The user lifts this bin straight up out of a floor robot after each run, must see how full it is, and must not be able to put it back the wrong way round. Measured from the fan axis (y forward) and the deck below, dirty air enters through a 54 x 11 mm opening at y 51 to 62 and clean air leaves through a 40 mm opening on the axis, each ringed by 3 mm foam to be squeezed by 1 mm. The well is 99 mm wide from y -31.6 to 69.6, narrowing 1° per side downward, and steps out by 1.8 mm at a ledge 28 mm up; it has a 4 mm slot at the rear to y -37.4 and, on each side from y -1.5 to 33.5, a pocket that also takes the lid's catches at y 9; its outer wall ends 24 mm up, at x ±55.2, in an edge that the bin can catch under. It must hold 150 ml below a filter plate 31.5 mm up, with a lid closing it at 41.5 mm; 100,000 a year.

Clear ABS shows the filling level and is tough enough for daily handling. One moulding with 1.5 mm walls forms the box, a chimney for the dirty air and a pipe that leads clean air down through the dirt room. About 95 x 97 x 27 mm inside, less chimney, pipe and filter housing, leaves 177 ml.

The wall steps out by 2 mm near the top. Underneath, the step rests on the well's ledge and so fixes the foam's squeeze; inside, it is the seat for the filter's seal. Beads 1.2 mm wide round both openings press into the foam.

A rib at the back enters the slot, so the bin fits one way only. Two legs, 10 mm wide and 1.5 mm thick, hang from the rim and catch 0.8 mm under the edges. Bending one that far over 17 mm strains it by about 0.6 %, and the barb's sloped back lets a pull free it.

Three pegs beside the chimney hold a flap. They are moulded plain, 1.8 mm thick and 3 mm high: even 2.2 mm heads would stand 22 % over the shanks, and ABS can be stripped from a mould over about 8 % at most. The tips taper to 1.4 mm to enter the flap's 1.5 mm holes. Once the flap is on, heat forms the 1.4 mm that stands above it into heads 2.5 mm wide and 0.6 mm thick.

The part in CadQuery (millimetres):

```python
"""Dust bin. The origin is the robot's centre on the floor: the fan axis lies at y = -12, and the top of the deck at z = 28."""

import math
import cadquery as cq

THIN = 1.5
DRAFT = 1.0
FINE_DRAFT = 0.6
SLOPE = math.tan(math.radians(DRAFT))
RADIUS = 135
FAN_Y = -12
EYE_D = 40
DECK = 26.4  # underside of the deck
DECK_TOP = DECK + 1.6
THROAT = (27, 39, 50)
FOAM = 3
SQUEEZE = 1
BIN, BIN_CORNER, BIN_SEAT, BIN_RIM = (49, -43, 57), 8, DECK_TOP + FOAM - SQUEEZE, 69.5
BEAD = 1.2  # width and height of the two beads that seal under the bin
BIN_BOTTOM = BIN_SEAT + BEAD
TRAY_Z, CHIMNEY_TOP, DOWNPIPE_D = 59.5, 47, EYE_D
BIN_STEP, STEP_TOP = 2.2, TRAY_Z - FOAM + SQUEEZE  # the wall steps out; the filter frame seals on the step, and the bin rests on its underside
STEP_UNDER, RIM_X = STEP_TOP - THIN, BIN[0] + BIN_STEP
BIN_KEY = (1.1, BIN[1] - 5.5)
CATCH_Y = -3
CATCH_WIDTH = 12
CLICK_Y = 15
CLICK_WIDTH = 10
CLICK_Z = 52
CLICK_END = 48
CLICK_GRIP = 0.8
CLICK_POCKET = (RIM_X + 4.3, CATCH_Y - 10.5, CLICK_Y + 6.5)
CLICK_X = CLICK_POCKET[0] - (BIN_RIM - CLICK_Z) * SLOPE  # the edge of the well's side pocket that the legs catch under
FLAP_PEGS = [(-18, 52.6), (0, 52.6), (18, 52.6)]


def disc(diameter, start, end, angle):
    """A round prism on the fan axis, from start to end, where it is narrower by the draft angle."""
    return cq.Workplane("XY", origin=(0, FAN_Y, start)).circle(diameter / 2).extrude(end - start, taper=angle)


def oblong(x0, x1, y0, y1, start, end, angle=DRAFT, radius=0):
    """A rectangular prism from start to end, where it is narrower by the draft angle."""
    plane = cq.Workplane("XY", origin=((x0 + x1) / 2, (y0 + y1) / 2, start))
    if radius:
        profile = cq.Sketch().rect(x1 - x0, y1 - y0).vertices().fillet(radius)
        return plane.placeSketch(profile).extrude(end - start, taper=angle)
    return plane.rect(x1 - x0, y1 - y0).extrude(end - start, taper=angle)


def duct(size, grow, start, end, angle=DRAFT, radius=4):
    """A rounded prism, symmetric about x = 0, from its half width, rear and front."""
    half, rear, front = size
    return oblong(-half - grow, half + grow, rear - grow, front + grow, start, end, angle, radius + grow)


def bin_skin(wall=0):
    """The solid inside the bin's outside, or inside a surface that lies so far within it; chimney and downpipe are left out."""
    return (
        duct(BIN, BIN_STEP - wall, BIN_RIM, STEP_UNDER + wall, radius=BIN_CORNER)
        .union(duct(BIN, -wall, STEP_TOP, BIN_BOTTOM + wall, radius=BIN_CORNER))
        .cut(duct(THROAT, wall + 0.6, BIN_BOTTOM, CHIMNEY_TOP, FINE_DRAFT))
        .cut(disc(DOWNPIPE_D + 2 * wall + 1.2, BIN_BOTTOM, STEP_TOP, FINE_DRAFT))
    )


def click_leg():
    """A leg that holds the bin down: it hangs from the rim, and its barb has a 50 degree back and a long lead-in."""
    inner, foot, back = RIM_X + 1.8, RIM_X + 2, math.tan(math.radians(40))
    crest = CLICK_Z - CLICK_GRIP * back
    line = [
        (RIM_X - 1, BIN_RIM),
        (inner + THIN, BIN_RIM),
        (foot + THIN, CLICK_Z + (CLICK_X - foot - THIN) * back),
        (CLICK_X + CLICK_GRIP, crest),
        (CLICK_X + CLICK_GRIP, crest - 0.4),
        (foot + 1.2, CLICK_END),
        (foot + 0.05, CLICK_END),
        (inner, BIN_RIM - THIN),
        (RIM_X - 1, BIN_RIM - THIN),
    ]
    return (
        cq.Workplane("XZ", origin=(0, 2 * CLICK_Y, 0))
        .polyline(line)
        .close()
        .extrude(2 * CLICK_Y)
        .edges(cq.selectors.NearestToPointSelector((inner + THIN, CLICK_Y, BIN_RIM)))
        .fillet(1.5)
        .edges(cq.selectors.NearestToPointSelector((inner, CLICK_Y, BIN_RIM - THIN)))
        .fillet(0.7)
        .intersect(oblong(-RADIUS, RADIUS, CLICK_Y - CLICK_WIDTH / 2, CLICK_Y + CLICK_WIDTH / 2, BIN_RIM, CLICK_END, FINE_DRAFT))
    )


half, rear, front = BIN
dust_bin = bin_skin()
# The key that lets it into the well one way only
dust_bin = dust_bin.union(oblong(-BIN_KEY[0], BIN_KEY[0], BIN_KEY[1], rear + THIN, BIN_RIM, BIN_BOTTOM + 1, FINE_DRAFT))
dust_bin = dust_bin.cut(bin_skin(THIN))

# Sealing beads, pegs for the flap, ears for the cover's catches, and the two legs
throat_bead = duct(THROAT, 0.6 + BEAD, BIN_BOTTOM, BIN_SEAT, 3).cut(duct(THROAT, 0.6, BIN_BOTTOM, BIN_SEAT, -3))
pipe_bead = disc(DOWNPIPE_D + 1.2 + 2 * BEAD, BIN_BOTTOM, BIN_SEAT, 3).cut(disc(DOWNPIPE_D + 1.2, BIN_BOTTOM, BIN_SEAT, -3))
dust_bin = dust_bin.union(throat_bead).union(pipe_bead)

peg = (
    cq.Workplane("XZ")
    .polyline([(0, 0), (0.9, 0), (0.88, 2), (0.7, 3), (0, 3)])
    .close()
    .revolve(360, (0, 0, 0), (0, 1, 0))
)  # as moulded; heat forms their heads once the flap is on
for x, y in FLAP_PEGS:
    dust_bin = dust_bin.union(oblong(x - 1.4, x + 1.4, THROAT[2] + 1, front - 1.2, BIN_BOTTOM + 1, CHIMNEY_TOP, FINE_DRAFT))
    dust_bin = dust_bin.union(peg.translate((x, y, CHIMNEY_TOP)))

ear = oblong(RIM_X - 1, RIM_X + 1.4, CATCH_Y - CATCH_WIDTH / 2, CATCH_Y + CATCH_WIDTH / 2, BIN_RIM, STEP_UNDER, FINE_DRAFT)
for part in (ear, click_leg()):
    dust_bin = dust_bin.union(part).union(part.mirror("YZ"))

result = dust_bin
```
